Twelve motor coils have to be joined into three phases behind the stator, and this circuit board does it. This brief covers its shape; 5,000 a year.

Datum: motor axis, and the plane of the twelve posts that carry the board. Each post, one every 30° from 0°, has a peg 2 mm wide and 1.4 high, from radius 23.1 to 23.9. Each coil brings two 0.8 mm pins with ends chamfered 0.25, 16.2 out along its post's direction and 2.1 to either side, which rise 2.4 above the plane. A header with three 1 mm pins stands at 45°: the middle pin at radius 21, the others 4.2 to each side. Two sleeved 1.2 mm leads pass at 135°, likewise 1.25 to each side.

The surrounding bell is 24.9 in radius here, and a bearing boss of radius 13.9 stands in the middle. Everything is potted afterwards and runs near 120 °C.

The free space is a ring, so the board is one: 48.4 outside and 30 inside, which leaves 0.7 mm to the bell and 1.1 mm to the boss for resin and play. FR4, 1.6 mm thick, lets the coil pins stand 0.8 mm proud for soldering and covers the 1.4 mm pegs.

Twenty-four pins must enter at once, and they meet the board 1 mm before the pegs do. Their chamfered ends are only 0.3 mm across, so each still finds its hole from 0.37 mm off. Then the pegs take over, in twelve notches open at the rim. The notches are 2.2 mm wide, 0.1 mm a side over the peg, and end 0.35 mm inside it. Their 0.5 mm corner radius takes 0.2 mm of that, which leaves a centred peg 0.15 mm radially, so small errors of single coils don't jam it. Taken together the twelve still centre the board.

The coil pins get 1.05 mm holes, a quarter of a millimetre of play. The header's pins and the sleeved leads share one size, 1.3 mm. The board is routed and drilled like any circuit board, and the notches cost only router time.

The part in CadQuery (millimetres):

```python
"""Winding board. It lies on the bobbins' posts, and their pegs centre it by the notches in its rim."""

import math
import cadquery as cq

TEETH = 12
TOOTH_ROOT = 15.3
YOKE_IN = 24
PITCH = 360 / TEETH
BOBBIN_WALL = 0.8
BOBBIN_TOP_PLAY = 0.1
BOBBIN_L = YOKE_IN - TOOTH_ROOT - BOBBIN_TOP_PLAY
TERMINAL_PITCH = 4.2
BLOCK_T = 1.8
PEG_W = 2
PEG_PLAY = 0.1
BOARD_IN = 30
BOARD_OUT = 48.4
BOARD_T = 1.6
TERMINAL_HOLE = 1.05
HEADER_HOLE = 1.3
SOCKET_R = 21
PHASE_ANGLE = 45
PHASE_PITCH = 4.2
TRIP_ANGLE = 135
TRIP_PITCH = 2.5


def polar(r, angle):
    return (r * math.cos(math.radians(angle)), r * math.sin(math.radians(angle)))


def turned(point, angle):
    c, s = polar(1, angle)
    return (point[0] * c - point[1] * s, point[0] * s + point[1] * c)


PHASE_PINS = [turned((SOCKET_R, PHASE_PITCH * k), PHASE_ANGLE) for k in (-1, 0, 1)]  # U, V, W
TRIP_PINS = [turned((SOCKET_R, TRIP_PITCH * k / 2), TRIP_ANGLE) for k in (1, -1)]
TERMINALS = [(side * TERMINAL_PITCH / 2, BLOCK_T / 2) for side in (1, -1)]  # a coil's start and finish, across and along its tooth
SPOOL_TOP = BOBBIN_L - BOBBIN_WALL


def terminal_holes(k):
    return [turned((TOOTH_ROOT + z, x), PITCH * k) for x, z in TERMINALS]


NOTCH_R, NOTCH_W, NOTCH_CORNER = TOOTH_ROOT + SPOOL_TOP - 0.35, PEG_W + 2 * PEG_PLAY, 0.5
NOTCH_L = 3

notches = (
    cq.Workplane("XY")
    .polarArray(NOTCH_R + NOTCH_L / 2, 0, 360, TEETH)
    .rect(NOTCH_L, NOTCH_W)
    .extrude(BOARD_T)
    .edges("|Z")
    .fillet(NOTCH_CORNER)
)

board = (
    cq.Workplane("XY")
    .circle(BOARD_OUT / 2)
    .circle(BOARD_IN / 2)
    .extrude(BOARD_T)
    .cut(notches)
)
board = (
    board.faces(">Z")
    .workplane(origin=(0, 0, 0))
    .pushPoints([p for k in range(TEETH) for p in terminal_holes(k)])
    .hole(TERMINAL_HOLE)
)
board = (
    board.faces(">Z")
    .workplane(origin=(0, 0, 0))
    .pushPoints(PHASE_PINS + TRIP_PINS)
    .hole(HEADER_HOLE)
)

result = board
```
